A solenoid valve shuts the line between a vacuum chamber and its pump. Design its moving closure. The datum is the flat seat, square to the valve's axis.

- The seat surrounds a 24 mm bore and lies at the bottom of a 44 mm bore.
- Lift is 6 mm. When open, the closure should hardly restrict the flow.
- Shut, it seals against atmosphere on its back, pressed by a spring of 96 N, 24 mm outside and 19.4 mm inside. The spring must stay centred.
- A fixed guide of 8 mm bore lies on the axis, from 30 to 47 mm above the seat.
- The solenoid's armature, with an M6 thread 13 mm deep, starts 52 mm above the seat when shut. It pulls with up to 250 N, and is screwed on after the closure is in the valve; only the 24 mm bore then gives access from below.
- Vacuum, oxygen and room temperature.
- 200 a year.

Head, stem and thread share one axis, so the closure is turned in one piece from 304 bar, which stands up to oxygen and needs no coating.

The head is 37 mm across. In the 44 mm bore it leaves an annulus of 445 mm², nearly the 452 mm² of the 24 mm port.

An O-ring of 25 × 3.5 mm sits in its face, in a dovetail groove 2.6 mm deep, so that neither flow nor suction pulls it out. It stands 0.9 mm proud and meets the seat before the metal. Atmosphere on its 28.5 mm circle adds 65 N to the spring.

Behind the head, a step of 18.4 mm centres the spring. The 7.9 mm stem runs in the guide with 0.1 mm of play and ends in a shoulder and an M6 thread. At the thread's 4.5 mm relief, 250 N gives 16 MPa.

A screwdriver slot in the face, reached through the port, holds the part while the armature is tightened.

CAD program (OpenSCAD, mm):

```openscad
// Poppet.

$fn = 96;

DOVETAIL_ANGLE = 60;
POPPET_D = 37;
POPPET_T = 6;
POPPET_STEM = 8;
POPPET_L = 52;
POPPET_THREAD = 6;
POPPET_THREAD_L = 10;
POPPET_RING = [25, 3.5];
POPPET_DOVETAIL_W = 6;
POPPET_DOVETAIL_DEPTH = 2.6;
POPPET_ENTRY_D = 6.2;
POPPET_SLOT_L = 12;
POPPET_SLOT_W = 2;
SPRING_D = 24;
SPRING_WIRE = 2.3;
PITCH = 1;
EDGE = 0.5;
eps = 0.01;

// Revolves [diameter, z] points about the z axis.
module turned(profile) {
    rotate_extrude()
        polygon([for (p = profile) [p[0] / 2, p[1]]]);
}

// In a turned profile: the chamfered corner at which diameter d begins.
function step_up(d, z, edge = EDGE) = [[d - 2 * edge, z], [d, z + edge]];

// Likewise, the corner at which diameter d ends.
function step_down(d, z, edge = EDGE) = [[d, z - edge], [d - 2 * edge, z]];

// In a turned profile: a thread from a shoulder upward, with its relief and chamfer.
function threaded_end(d, shoulder, end, pitch = PITCH) =
    let (root = d - 1.5 * pitch, width = 2 * pitch)
    [
        [root, shoulder],
        [root, shoulder + width],
        [d, shoulder + width],
        each step_down(d, end, 0.7 * pitch)
    ];

function dovetail_mouth(width, depth) = width - 2 * depth / tan(DOVETAIL_ANGLE);

pilot = SPRING_D - 2 * SPRING_WIRE - 1;
stem = POPPET_STEM - 0.1;
end = POPPET_L + POPPET_THREAD_L;
ring = POPPET_RING[0] + POPPET_RING[1];
depth = POPPET_DOVETAIL_DEPTH;
mouth = dovetail_mouth(POPPET_DOVETAIL_W, depth);

difference() {
    turned([
        [0, 0],
        each step_up(POPPET_D, 0, 0.3),
        each step_down(POPPET_D, POPPET_T),
        [pilot, POPPET_T],
        each step_down(pilot, POPPET_T + 3),
        [stem, POPPET_T + 3],
        [stem, POPPET_L],
        each threaded_end(POPPET_THREAD, POPPET_L, end),
        [0, end]
    ]);

    turned([
        [ring - mouth, -eps],
        [ring + mouth, -eps],
        [ring + mouth, 0],
        [ring + POPPET_DOVETAIL_W, depth],
        [ring - POPPET_DOVETAIL_W, depth],
        [ring - mouth, 0]
    ]);

    translate([ring / 2, 0, -eps])
        cylinder(d = POPPET_ENTRY_D, h = depth + eps);

    // a screwdriver holds it here while the armature is tightened
    translate([0, 0, -eps])
        linear_extrude(POPPET_SLOT_W + eps)
            hull()
                for (side = [-1, 1])
                    translate([side * (POPPET_SLOT_L - POPPET_SLOT_W) / 2, 0])
                        circle(d = POPPET_SLOT_W);
}
```
